A steel connector box sits behind a robot's base. This wall closes it on the robot's side, and all cables leave through it.

Measured from the middle of the box's inside floor, seen from the plug side:

- The tray is 310.5 mm wide inside, with inside bends of 5 mm radius at the floor.
- The hood's underside is 203.2 mm up.
- Two M63 cable glands sit at 48 mm left, 75 mm up, and at 32 mm right, 121 mm up. Their threads are 14 mm long, and the lock nuts are 6 mm thick and 68 mm across flats.
- The joint to tray and hood must be tight all round; the box is IP65.
- 400 a year.

A flat plate with two holes is a laser blank. S235 welds readily to a steel box, and a continuous weld makes the joint tight without another gasket. Powder coating follows the welding.

The plate is 4.76 mm thick. With a 6 mm nut that uses 10.8 mm of the gland's 14 mm thread, and it stays flat enough under the gland's O-ring.

The plate stands on the tray's floor and is 309.5 × 202.7 mm, in an opening of 310.5 × 203.2 mm. Both lower corners are rounded to 5 mm to follow the tray's bends, so the weld has no wide gap to bridge there.

A bent tray can come out 0.5 mm narrow or low, and a plate that filled the opening would then jam or hold the hood up. The weld bridges the 0.5 mm of play at each side and under the hood.

The gland holes are 63.5 mm. Their centres are 92 mm apart, which leaves a 29 mm bridge and room for both nuts, 78.5 mm across corners.

The model, in build123d:

```python
"""Connector wall. Closes the box toward the robot; the tray's screws stay outside it.
Seen from the plug side, x runs right and y up. y = 0 lies 176.76 mm below the box's inside floor; z = 0 is the face toward the robot."""

from collections import namedtuple
from build123d import *

X, Y, Z = Vector(1, 0, 0), Vector(0, 1, 0), Vector(0, 0, 1)
DECK_Z = 172
BOX_W = 320
BOX_H = 208
BOX_T = 4.76


def facing(origin, normal):
    """A work plane that looks along normal."""
    normal = Vector(normal)
    across = Y if abs(normal.X) > 0.999 else X
    return Plane(origin, across - normal * across.dot(normal), normal)


def level(z, way=1):
    return facing((0, 0, z), Z * way)


Holes = namedtuple("Holes", "kind plane spots d depth size thread pitch", defaults=(0, 0, 0))


def drilled(plane, spots, d, depth):
    return [Holes("drill", plane, spots, d, depth)]


def cut_holes(table):
    tools = []
    for h in table:
        steps = [(0, 0), (h.d / 2, 0), (h.d / 2, -h.depth), (0, -h.depth)]
        if h.kind == "tap":
            steps[1:3] = [(h.size / 2, 0), (h.size / 2, -h.thread)] + [(h.d / 2, -h.thread), (h.d / 2, -h.depth)] * (h.depth > h.thread)
        tool = turned(steps)
        tools += [tool.moved(h.plane.location * Pos(*spot)) for spot in h.spots]
    add(tools, mode=Mode.SUBTRACT)


def outline(corners):
    """A sketch through corners (u, v) or (u, v, radius)."""
    with BuildSketch() as sketch:
        points = [c[:2] for c in corners]
        clockwise = sum(a[0] * b[1] - a[1] * b[0] for a, b in zip(points, points[1:] + points[:1])) < 0
        Polygon(*points[::-1 if clockwise else 1], align=None)
        for u, v, radius in (c for c in corners if len(c) > 2):
            fillet(sketch.vertices().sort_by_distance((u, v, 0))[0], radius)
    return sketch.sketch


def turned(profile, plane=Plane.XY):
    """A profile of (radius, height), revolved about the plane's normal."""
    with BuildPart() as solid:
        revolve(Plane.XZ * outline(profile), Axis.Z)
    return solid.part.moved(plane.location)


BOX_TOP = DECK_Z + BOX_H
BOX_BEND = 5
CABLE_GLANDS = {"main loop": (-48, 252), "wrist loop": (32, 298)}
CABLE_GLAND_NUT = (63, 68, 6)
WALL_PLAY = 0.5  # at each side and under the hood, for a tray bent narrow or low; the weld bridges it

half, floor, top = BOX_W / 2 - BOX_T - WALL_PLAY, DECK_Z + BOX_T, BOX_TOP - WALL_PLAY
with BuildPart() as part:
    extrude(outline([(-half, floor, BOX_BEND), (half, floor, BOX_BEND), (half, top), (-half, top)]), BOX_T)
    cut_holes(drilled(level(BOX_T), CABLE_GLANDS.values(), CABLE_GLAND_NUT[0] + 0.5, BOX_T))

result = part.part
```
